Above a seam welder's two cross slides we need a bar that ties the uprights, stops the slides and carries their limit switches: 30 a year, for dry nitrogen.

Datum: midway between the uprights, on the slides' centre line, at their top faces. x runs right, y rearward.

- Uprights: inner faces 370 mm apart; two M5 screws each, at y ±15, 14 mm up. The bar helps set it.
- Left slide: must stop at x -112 and 27. Its stop sleeve, 12 mm urethane, 7 mm high, is at y -18, its magnet at y -6.
- Right slide: stops at x -27 and 112; sleeve at y 18, magnet at y 6.
- Four M8 x 1 Hall switches, 30 mm long, must trip 3 mm before the stops, with a 1.5 mm gap.
- Two cable brackets: M3 at x ±46, y -10 and 2.
- Seven cable saddles, one M3 screw each: in the rear edge at x -139 and -54 and in the front edge at x ±46, all 14 mm up; on top at x -152, -80 and 62, y -19.5.

A stalled drive hits a stop with up to 360 N.

One bar does three jobs, so that stops and switches keep their places relative to each other. It is milled from 6061-T6, 370 x 50 x 10 mm, and black anodised. Its length sets the distance between the uprights.

Its underside is 9 mm above the slides, 2 mm clear of their sleeves. Four 6 mm pins pressed through the bar reach 6 mm below it and overlap the sleeves by 4 mm. Sleeve and pin radii add 6 + 3 = 9 mm to each stopping place, so the pins stand at x ±36 and ±121. At 360 N a pin bears on the bar with 360 / (6 × 10) = 6 MPa on average, before its short overhang is counted.

The switches stand 3 mm inside the stopping places, at x ±24 and ±109. They screw straight into the bar, so one turn changes the gap by 1 mm.

The width leaves 4 mm outside the pin holes. The 10 mm thickness leaves 2.5 mm each side of the M5 end threads. M3 holes take the cable brackets and all seven cable saddles.

CAD program (build123d, mm):

```python
"""Sensor bar. The origin is the middle of its underside, 9 mm above the brief's datum."""

from build123d import *

DECK_T = 10
SPAN = 396
NEMA17 = 42.3
SENSOR_THREAD = (8, 1)
SUPPORT_W = 220
HEAD_Y = 397
HEAD_Z = 291
UPRIGHT_T = 13
UPRIGHT_X = SPAN / 2
INNER_X = UPRIGHT_X - UPRIGHT_T
BAR_W = 50
BAR_T = 10
BAR_BOLTS = 30
DOG_LANE = 18
MAGNET_LANE = 6
FINGER_X = 46
FINGER_BOLTS = (-10, 2)
BACK_Z = 364
MANIFOLD_Z = 376
CROSS_OUT, CROSS_PAST = 112, 27  # a slide's stops: outward, and past the middle
RUN_OFF = 3
STOP_SLEEVE_D = 12
LIFT_PLATE_T = 10
PITCH = {3: 0.5, 4: 0.7, 5: 0.8, 6: 1, 8: 1.25}
PIN_PRESS = 0.02
STOP_PIN = 6
X, Y, Z = Vector(1, 0, 0), Vector(0, 1, 0), Vector(0, 0, 1)
UP = (Align.CENTER, Align.CENTER, Align.MIN)
CUT = Mode.SUBTRACT


def toward(at, way, x_dir=None):
    """A place whose z points along way."""
    return Plane(origin=at, x_dir=x_dir, z_dir=way).location


CROSS_LIMITS = [(-CROSS_OUT, -1, -1), (CROSS_PAST, -1, 1), (-CROSS_PAST, 1, -1), (CROSS_OUT, 1, 1)]  # x, lane, side of the stop
CROSS_SENSORS = [(x - RUN_OFF * side, lane * MAGNET_LANE) for x, lane, side in CROSS_LIMITS]
CROSS_STOPS = [(x + (STOP_PIN + STOP_SLEEVE_D) / 2 * side, lane * DOG_LANE) for x, lane, side in CROSS_LIMITS]
MOUNTS = {  # the tie mounts of each piece: screw, way out of the face, way to the bridge
    "deck": {"feed motor": ((-100, 452, -DECK_T), -Z, X + Y), "valve": ((-116, 400, -DECK_T), -Z, -Y), "front lead": ((-118, 125, -DECK_T), -Z, Y)},
    "rear support": {"rear limit": ((-SUPPORT_W / 2, -6, -4), -X, -Y)},
    "front support": {"front limit": ((-SUPPORT_W / 2, 6, -4), -X, Y)},
    "upright": {name: ((UPRIGHT_T, y - HEAD_Y, z - HEAD_Z), X, Z) for name, (y, z) in {
        "foot": (385, 116), "upright": (412, 176), "riser": (469, 303), "signal foot": (369, 124), "signal fork": (372, 205), "signal riser": (328, 318),
        "hose": (352, 151), "hose middle": (439, 215), "hose riser": (500, 325)}.items()},
    "back plate": {"hose end": ((-120, -UPRIGHT_T / 2, MANIFOLD_Z - BACK_Z), -Y, X)},
    "bar": {"bar end": ((-139, BAR_W / 2, BAR_T / 2), Y, X), "bar": ((-54, BAR_W / 2, BAR_T / 2), Y, X),
            "left fixed": ((-46, -BAR_W / 2, BAR_T / 2), -Y, -X), "right fixed": ((46, -BAR_W / 2, BAR_T / 2), -Y, X),
            **{f"limits {name}": ((x, 5.5 - BAR_W / 2, BAR_T), Z, X) for name, x in (("left", -152), ("middle", -80), ("right", 62))}},
    "slide": {"left moving": ((0, -BAR_W / 2, 48), -Y, -X), "right moving": ((0, -BAR_W / 2, 48), -Y, X)},
    "lift plate": {f"{hand} plate": ((0, -NEMA17 / 2, LIFT_PLATE_T / 2), -Y, Z) for hand in ("left", "right")}}


def slab(w, d, h, at=(0, 0, 0), r=0, mode=Mode.ADD):
    """A rectangle round at, extruded upward."""
    with BuildSketch(Plane(origin=at)) as plan:
        RectangleRounded(w, d, r) if r else Rectangle(w, d)
    extrude(plan.sketch, h, mode=mode)


def drill(places, way, d, deep, mode=CUT):
    with Locations(*[toward(p, way) for p in places]):
        Cylinder(d / 2, deep, align=UP, mode=mode)


def tap(places, way, m, deep):
    """Blind threads, with the core hole two pitches deeper."""
    drill(places, way, m, deep)
    drill(places, way, m - PITCH[m], deep + 2 * PITCH[m])


def tap_through(places, way, m, thick):
    drill(places, way, m, thick)


def mount_holes(piece):
    for at, out, _ in MOUNTS[piece].values():
        tap([at], -out, 3, 6)


with BuildPart() as bar:
    slab(2 * INNER_X, BAR_W, BAR_T)
    tap_through(CROSS_SENSORS, Z, SENSOR_THREAD[0], BAR_T)
    drill(CROSS_STOPS, Z, STOP_PIN - PIN_PRESS, BAR_T)
    tap([(k * FINGER_X, y, BAR_T) for k in (-1, 1) for y in FINGER_BOLTS], -Z, 3, 6)
    mount_holes("bar")
    for k in (-1, 1):
        tap([(k * INNER_X, i * BAR_BOLTS / 2, BAR_T / 2) for i in (-1, 1)], X * -k, 5, 15)

result = bar.part
```
